The rear end of a robot's arm frame faces a walkway and needs a smooth cover, 50 a year. Take y from the beam's middle, negative toward the walkway, and z from the carriage plate's underside. The frame is 780 mm wide, ends at y = -265, and has two level top strips at z = 280 with M5 threads at x = ±349, y = -235 and -165. A bracket below, sloping up toward the walkway by about 10°, has M5 threads at x = ±160, y = -314, near z = 8. Below z = 0 the cover must stay behind y = -250, where the carriage's roller housing ends; nothing may reach beyond y = -600. The carriage brakes at 9 m/s², and people lean on the cover.

A shell 800 mm wide at 50 a year doesn't repay an injection mould, so it is laid up by hand in an open mould, from glass mat and polyester resin behind a blue gel coat. It is trimmed by router, and the cut edges are sanded and sealed.

The wall is 4 mm thick throughout, and vacuum forming in ABS wouldn't give that. The skin measures about 0.76 m² and the open side 0.23 m², so a 4 mm sheet would stretch to two or three times its area, even with a wide margin, and be left 1 to 2 mm thick on average. That has at most an eighth of the full wall's bending stiffness, on a cover that people lean on. The laminate is built up to its 4 mm everywhere. Its inside isn't moulded and comes out uneven, so it is ground back to 4 mm where it lies on the strips and the bracket, and where the flanks pass the frame with 1.5 mm to spare. The cover weighs about 4.5 kg, and braking at 9 m/s² puts about 40 N on its screws.

The open side faces the frame and the cover leaves the mould that way. The flanks widen toward it by 2.6° each, and clear the 780 mm frame where they overlap it. The roof has to lie level on the two strips and so has no draft of its own; the cover is pulled out about 5° downward, which frees the roof and which the sole's slope of 10° allows. The outward edges are rounded to 8 mm, which lets the glass mat lie down into the mould's corners and is kind to an elbow.

The nose reaches y = -523 and slopes back underneath to meet the bracket. The lower rim ends at y = -262, 12 mm behind the roller housing's limit.

Six M5 screws hold it, four in the roof and two in the sole, through 5.5 mm holes.

CAD program (FreeCAD, mm):

```python
"""Hood."""

import math
import FreeCAD as App
import Part
from FreeCAD import Vector

HOOD_T = 4  # glass-fibre laminate, laid up in an open mould; a drawn sheet would thin too much
EDGE_R = 8
HOOD_TOP, HOOD_SHOULDER = 284, 200
HOOD_FRONT = [(-525, HOOD_TOP), (-507, HOOD_SHOULDER), (-468, 173), (-395, 18), (-256, -6)]
HOOD_RIM = [(-262, 4), (-210, 4), (-210, 148), (-102, 198), (-135, 272)]
PLATE_T = 20
BAND_TOP = 260
CLEAR = {3: 3.4, 4: 4.5, 5: 5.5, 6: 6.6, 8: 9, 10: 11, 12: 13.5, 16: 17.5, 20: 22}


def pair(half, middle=0):
    return (middle - half, middle + half)


def clear(points, out, m, wall):
    """Clearance holes for a screw size, from points on a face into the wall; out points out of the face."""
    return [Part.makeCylinder(CLEAR[m] / 2, wall, p, -out) for p in points]


def faceted(facets, inside, inset):
    """The body within flat facets, each through three points, with round edges; inset gives the inside of a shell."""
    body = Part.makeBox(1200, 1200, 1200, inside - Vector(600, 600, 600))
    outside = Part.makeBox(4000, 4000, 4000, Vector(-2000, -2000, 0))
    for a, b, c in [[Vector(*p) for p in f] for f in facets]:
        out = (b - a).cross(c - a).normalize()
        if out.dot(inside - a) > 0:
            out = -out
        place = App.Placement(a - out * EDGE_R, App.Rotation(Vector(0, 0, 1), out))
        body = body.cut(outside.transformed(place.toMatrix())).Solids[0]
    return Part.makeSolid(body.makeOffsetShape(EDGE_R - inset, 1e-4).Shells[0])


def ruled(line):
    """The facets that run along x through a line drawn in y and z."""
    return [[(0, *a), (1, *a), (0, *b)] for a, b in zip(line, line[1:])]


def both_sides(facets):
    return facets + [[(-x, y, z) for x, y, z in f] for f in facets]


def slope(degrees):
    return math.tan(math.radians(degrees))


HOOD_HOLES = [Vector(x, y, BAND_TOP + HOOD_T + PLATE_T) for x in pair(349) for y in (-235, -165)]
HOOD_SOLE = Vector(0, HOOD_FRONT[-1][1] - HOOD_FRONT[-2][1], HOOD_FRONT[-2][0] - HOOD_FRONT[-1][0]).normalize()
HOOD_LOW_HOLES = [Vector(x, *HOOD_FRONT[-1]) + Vector(0, HOOD_SOLE.z, -HOOD_SOLE.y) * 60 for x in pair(160)]


def hood_body(inset):
    side = lambda y, z: (403 + (y + 100) * slope(2.6), y, z)
    flanks = [
        [side(0, 0), side(0, 1), side(1, 0)],
        [side(-265, HOOD_SHOULDER), side(-100, HOOD_SHOULDER), (363, -265, HOOD_TOP)],
        [(352, -522, HOOD_TOP), side(-280, HOOD_SHOULDER), (390, -390, 18)],
    ]
    shared = both_sides(flanks) + ruled([(-20, 0), (-20, HOOD_TOP), HOOD_FRONT[0]]) + ruled(HOOD_FRONT[3:])
    # the brow, and the chin under it
    brow, chin = [faceted(shared + ruled(front), Vector(0, -300, 200), inset) for front in (HOOD_FRONT[:3], HOOD_FRONT[2:4])]
    return brow.fuse(chin).removeSplitter()


hood = hood_body(0).cut(hood_body(HOOD_T))

outline = [(HOOD_RIM[0][0], -80), *HOOD_RIM, (HOOD_RIM[-1][0], 350), (50, 350), (50, -80)]
points = [Vector(-450, y, z) for y, z in outline]
opening = Part.Face(Part.makePolygon(points + points[:1])).extrude(Vector(900, 0, 0))
hood = hood.cut(opening)

for hole in clear(HOOD_HOLES, Vector(0, 0, 1), 5, HOOD_T) + clear(HOOD_LOW_HOLES, HOOD_SOLE, 5, HOOD_T):
    hood = hood.cut(hole)

result = hood.removeSplitter()
Part.show(result)
```
